A small gearmotor drives a worm that tilts a robot's head. Design the bar that holds the motor between two side plates 26 mm apart. Datum: the motor's axis and its front face, which points up against your part.

The motor has a 7 mm pilot, 2.5 mm high, and two M3 threads 17 mm apart, in line with the side plates' spacing. Each side plate brings two M3 screws, 10 mm before and behind the axis, reaching in 6 mm, and two 3 mm dowels, 4.5 mm before and behind, reaching in 4 mm. All lie 3 mm above the datum.

The worm's foot is 7.1 mm above the datum and runs on a 9 mm thrust washer, 1 mm thick, with 0.1 mm of play. It pushes down with up to 100 N. A gear wheel 42.1 mm across turns above, its axis 26 mm ahead and 25 mm up. A cover lies 16 mm behind. Beside one side plate stands a circuit board, its near edge 14 mm ahead of the motor's axis, from 27.6 mm below the datum to 14.4 mm above. 2,000 yearly.

Thickness comes first: 7.1 mm less the washer and its play leaves 6 mm. The bar's top is then the washer's running seat, with a ring of about 1 mm between the 7.1 mm pilot hole and the washer's edge.

The circuit board limits the depth. At 27 mm the front stays 0.5 mm off the board's edge, the upper front edge passes 22.7 mm from the wheel's axis, 1.7 mm clear of the teeth, and the back stays 2.5 mm off the cover.

It is milled from 6061 as a plain block with three holes from above. The four M3 threads in its ends go 7 mm deep for 6 mm of screw. The dowel holes are 3.02 mm, a sliding fit, so the bar can be taken off its dowels while they keep the worm's distance from the wheel.

Under 100 N the bar bends with about 5 MPa at the pilot hole.

The model, in build123d:

```python
"""Motor mount."""

from build123d import *

CHEEK_X = 13
CROSSBAR, CROSSBAR_HOLES = (2 * CHEEK_X, 27, 6), 20
MOTOR_HOLES = 17
MOTOR_PILOT = 7
DOWEL_PITCH = 9
DOWEL_HOLES = (2.97, 3.02)
DOWEL_DEPTH = 5
EDGE_THREAD = 7
UP = (Align.CENTER, Align.CENTER, Align.MIN)


def turned(profile):
    """A solid about Z from (radius, height) corners."""
    with BuildPart() as solid:
        with BuildSketch(Plane.XZ):
            Polygon(*profile, align=None)
        revolve(axis=Axis.Z)
    return solid.part


def facing_side(side, x, y, z):
    """A place at side * x whose z points to that side and whose y points up."""
    return Location((side * x, y, z), (90, side * 90, 0))


def tapped(d, pitch, depth):
    """A blind tapped hole below z = 0, drilled three pitches deeper than its thread."""
    core, floor = (d - pitch) / 2, -depth - 3 * pitch
    return turned([(0, 0), (d / 2, 0), (d / 2, -depth), (core, -depth), (core, floor), (0, floor - 0.6 * core)])


def drilled(d, depth):
    """A blind hole below z = 0."""
    return turned([(0, 0), (d / 2, 0), (d / 2, -depth), (0, -depth - 0.3 * d)])


def crossbar():
    with BuildPart() as bar:
        Box(*CROSSBAR, align=UP)
        with Locations(*[facing_side(s, CHEEK_X, k * CROSSBAR_HOLES / 2, CROSSBAR[2] / 2) for s in (-1, 1) for k in (-1, 1)]):
            add(tapped(3, 0.5, EDGE_THREAD), mode=Mode.SUBTRACT)
        with Locations(*[facing_side(s, CHEEK_X, k * DOWEL_PITCH / 2, CROSSBAR[2] / 2) for s in (-1, 1) for k in (-1, 1)]):
            add(drilled(DOWEL_HOLES[1], DOWEL_DEPTH), mode=Mode.SUBTRACT)
    return bar.part


with BuildPart() as mount:
    add(crossbar())
    Hole((MOTOR_PILOT + 0.1) / 2)  # pilot of the 25 mm gearmotor
    with GridLocations(MOTOR_HOLES, 0, 2, 1):
        Hole(3.4 / 2)

result = mount.part
```
